In the middle of a robot's 8 mm steel deck is a round opening of 104 mm, through which fitters reach the isolator and the fuses. It needs a lid that only a tool can open and that stays put while the robot drives. Loaded racks rest on the deck further out and leave 5 mm free above its surface here. One lid per robot, 200 a year, used indoors and handled at every fuse change.

With 5 mm of height, the lid can lie on top of the deck, and the deck needs no machined recess. A 1.5 mm steel disc with low M4 button heads comes to 3.7 mm.

The disc is 138 mm across and laps the opening by 17 mm all round. Six 4.5 mm holes on a 122 mm circle put the screws about in the middle of that lap, with 9 mm of deck between each thread's centre and the opening. The deck is thick enough to be tapped directly.

DC01 is laser cut, and the rim is brushed to a 0.3 mm break because it is picked up by hand. Powder coating finishes it.

CAD program (build123d, mm):

```python
"""Centre cover."""

from math import cos, radians, sin
from build123d import *

CLEAR = {3: 3.4, 4: 4.5, 5: 5.5, 6: 6.6, 8: 9, 10: 11}
SKIN = 1.5
DEBURR = 0.3
HATCH_D = 138
HATCH_SCREWS = [(61 * cos(radians(a)), 61 * sin(radians(a))) for a in range(0, 360, 60)]
UP = (0, 0, 1)


def cut_plate(outline, thickness, holes=(), sunk=(), broken=0):
    """A plate with through holes, given as (diameter, places), and countersunk holes, as (diameter, head, places); broken: the chamfer round outline and windows."""
    with BuildPart() as plate:
        extrude(outline, amount=thickness, dir=UP)
        if broken:
            chamfer(plate.edges().filter_by(Axis.Z, reverse=True), broken)
        with Locations((0, 0, thickness)):
            for d, places in holes:
                with Locations(*places):
                    Hole(d / 2)
            for d, head, places in sunk:
                with Locations(*places):
                    CounterSinkHole(d / 2, head / 2, counter_sink_angle=90)
    return plate.part


broken = DEBURR

with BuildSketch() as outline:
    Circle(HATCH_D / 2)

result = cut_plate(outline.sketch, SKIN, [(CLEAR[4], HATCH_SCREWS)], broken=broken)
```
